This plate is the top of a robot arm's floor stand, and 400 are needed a year. Measured from its centre, the arm's base stands on it with a 520 mm square foot, hollow inside 436 mm, held by four M16 screws at (±217, ±166) and two 8 mm pins at (217, 217) and (-217, -217). Four legs, 80 mm square, are welded below at (±237, ±225). The base needs a flat seat, an emergency stop tips it with 4,900 N m, and a motor 165 mm over its corners, centred at (108, 0), must pass through from below, as must its round mounting plate, 316 mm across and 32 mm thick.

Weld heat pulls a plate out of flat, so the seat has to be finished after the legs are on. The blank is laser-cut from 20 mm S235, 650 mm square, which leaves at least 48 mm outside the legs.

After welding, a 524 mm square seat is milled 1 mm deep, and the threads and pin holes are cut. Tipping over a corner pulls one screw with 4.9 / 4 × √(1/0.217² + 1/0.166²) = 9.3 kN, which is light for 19 mm of M16 thread.

A 400 mm hole passes the motor. Four ears reach into it, each with a 9 mm hole, and hold the plate on the mill. The cutter leaves their tips 1 mm proud inside 364 mm, where the base is hollow. Opposite tips stand 316 mm apart, so the motor's mounting plate doesn't pass flat and is taken through on edge.

The part in build123d (millimetres):

```python
"""Riser plate."""

import math
from typing import NamedTuple
from build123d import *

PITCH = {3: 0.5, 4: 0.7, 5: 0.8, 6: 1, 8: 1.25, 10: 1.5, 12: 1.75, 14: 2, 16: 2, 20: 2.5}
CLEARANCE = {3: 3.4, 4: 4.5, 5: 5.5, 6: 6.6, 8: 9, 10: 11, 12: 13.5, 14: 15.5, 16: 17.5}
TAP_DRILL = {3: 2.5, 4: 3.3, 5: 4.2, 6: 5, 8: 6.8, 10: 8.5, 12: 10.2, 14: 12, 16: 14, 20: 17.5}
COUNTERBORE = {3: 6.5, 4: 8, 5: 9.5, 6: 11, 8: 15, 10: 18}
ACROSS = {"+X": (0, 1, 0), "-X": (0, -1, 0), "+Y": (1, 0, 0), "-Y": (1, 0, 0), "+Z": (1, 0, 0), "-Z": (1, 0, 0)}


class Pocket(NamedTuple):
    at: Plane
    points: list
    width: float
    height: float
    radius: float
    depth: float
    radial: bool = False


class Holes(NamedTuple):
    """kind: drill, ream, tap (blind) or tap through; sink: a counterbore's diameter and depth."""
    at: Plane
    points: list
    d: float
    depth: float
    kind: str = "drill"
    sink: tuple = ()
    blind: bool = False
    fine: float = 0  # the pitch of a fine thread


def facing(way, x=0, y=0, z=0):
    """The plane through a point that looks along one of the six axis directions."""
    normal = [(1 if way[0] == "+" else -1) * (way[1] == axis) for axis in "XYZ"]
    return Plane((x, y, z), x_dir=ACROSS[way], z_dir=normal)


def polar(radius, angle):
    return radius * math.cos(math.radians(angle)), radius * math.sin(math.radians(angle))


def bolt_circle(d, count, first=0):
    return [polar(d / 2, first + 360 * k / count) for k in range(count)]


def corners(x, y):
    return [(x, y), (-x, y), (-x, -y), (x, -y)]


def outline(points):
    """A polygon; a corner's third number is its radius."""
    with BuildSketch() as sketch:
        with BuildLine():
            Polyline([p[:2] for p in points], close=True)
        make_face()
        for u, v, *radius in points:
            if radius:
                fillet(sketch.vertices().sort_by_distance((u, v, 0))[0], radius[0])
    return sketch.sketch.face()


def spin(profile, at=Plane.XY, mode=Mode.ADD):
    """Revolves (radius, height) corners about a plane's normal."""
    revolve(at.location * (Plane.XZ * outline(profile)), Axis(at.origin, at.z_dir), mode=mode)


def drilled_depth(holes):
    return holes.depth + (3 * PITCH[holes.d] if holes.kind == "tap" else holes.kind == "ream" and holes.blind)


def drill_size(holes):
    if holes.kind.startswith("tap"):
        return holes.d - holes.fine if holes.fine else TAP_DRILL[holes.d]
    return holes.d - (0.2 if holes.d <= 13 else 0.5) * (holes.kind == "ream")


def drill(*patterns):
    for holes in patterns:
        r, pilot, deep = holes.d / 2, drill_size(holes) / 2, drilled_depth(holes)
        mouth = [(holes.sink[0] / 2, 0), (holes.sink[0] / 2, -holes.sink[1]), (r, -holes.sink[1])] if holes.sink else [(r, 0)]
        end = [(pilot, -holes.depth), (pilot, -deep)] if deep > holes.depth else []
        with BuildPart() as hole:
            spin([(0, 0), *mouth, (r, -holes.depth), *end, (0, -deep)])
        with Locations(holes.at), Locations(*holes.points):
            add(hole.part, mode=Mode.SUBTRACT)


def clearance(at, points, size, depth, sunk=0):
    return Holes(at, points, CLEARANCE[size], depth, sink=(COUNTERBORE[size], sunk) if sunk else ())


def tapped(at, points, size, depth, through=False):
    return Holes(at, points, size, depth, "tap through" if through else "tap")


def dowelled(at, points, d, depth, blind=True):
    return Holes(at, points, d, depth, "ream", blind=blind)


FOOT_W, FOOT_T, FOOT_R = 520, 22, 70
ANCHOR_FAR, ANCHOR_NEAR = 217, 166
BASE_BOLT_HOLES = Holes(facing("+Z", z=FOOT_T), corners(ANCHOR_FAR, ANCHOR_NEAR), CLEARANCE[16], FOOT_T, sink=(31, 1.5))
RISER_W, RISER_T, RISER_R = 650, 20, 50
RISER_SEAT_DEPTH = 1  # the base's seat and its holes are cut after welding
RISER_WELL_D = 400  # the J1 motor and its plate come out through it
RISER_EAR_CIRCLE, RISER_EAR_W, RISER_ISLAND_D = 348, 32, 364  # four ears in the well clamp the riser on the mill, which leaves their tips
RISER_SEAT = Pocket(facing("+Z", z=RISER_T), [(0, 0)], FOOT_W + 4, FOOT_W + 4, FOOT_R + 2, RISER_SEAT_DEPTH)
RISER_TAPS = tapped(RISER_SEAT.at.offset(-RISER_SEAT_DEPTH), BASE_BOLT_HOLES.points, 16, RISER_T - RISER_SEAT_DEPTH, through=True)
RISER_CLAMP_HOLES = clearance(RISER_SEAT.at, bolt_circle(RISER_EAR_CIRCLE, 4, 45), 8, RISER_T)
RISER_DOWELS = [(ANCHOR_FAR, ANCHOR_FAR), (-ANCHOR_FAR, -ANCHOR_FAR)]
RISER_DOWEL_HOLES = dowelled(RISER_TAPS.at, RISER_DOWELS, 8, 14)


def riser_blank():
    with BuildPart() as blank:
        with BuildSketch():
            RectangleRounded(RISER_W, RISER_W, RISER_R)
            Circle(RISER_WELL_D / 2, mode=Mode.SUBTRACT)
            with PolarLocations(RISER_EAR_CIRCLE / 2 + RISER_EAR_W, 4, 45):
                SlotOverall(3 * RISER_EAR_W, RISER_EAR_W)
        extrude(amount=RISER_T)
    return blank.part


with BuildPart() as plate:
    add(riser_blank())
    with BuildSketch(RISER_SEAT.at):
        RectangleRounded(RISER_SEAT.width, RISER_SEAT.height, RISER_SEAT.radius)
        Circle(RISER_ISLAND_D / 2, mode=Mode.SUBTRACT)
    extrude(amount=-RISER_SEAT.depth, mode=Mode.SUBTRACT)
    drill(RISER_CLAMP_HOLES, RISER_TAPS, RISER_DOWEL_HOLES)

result = plate.part
```
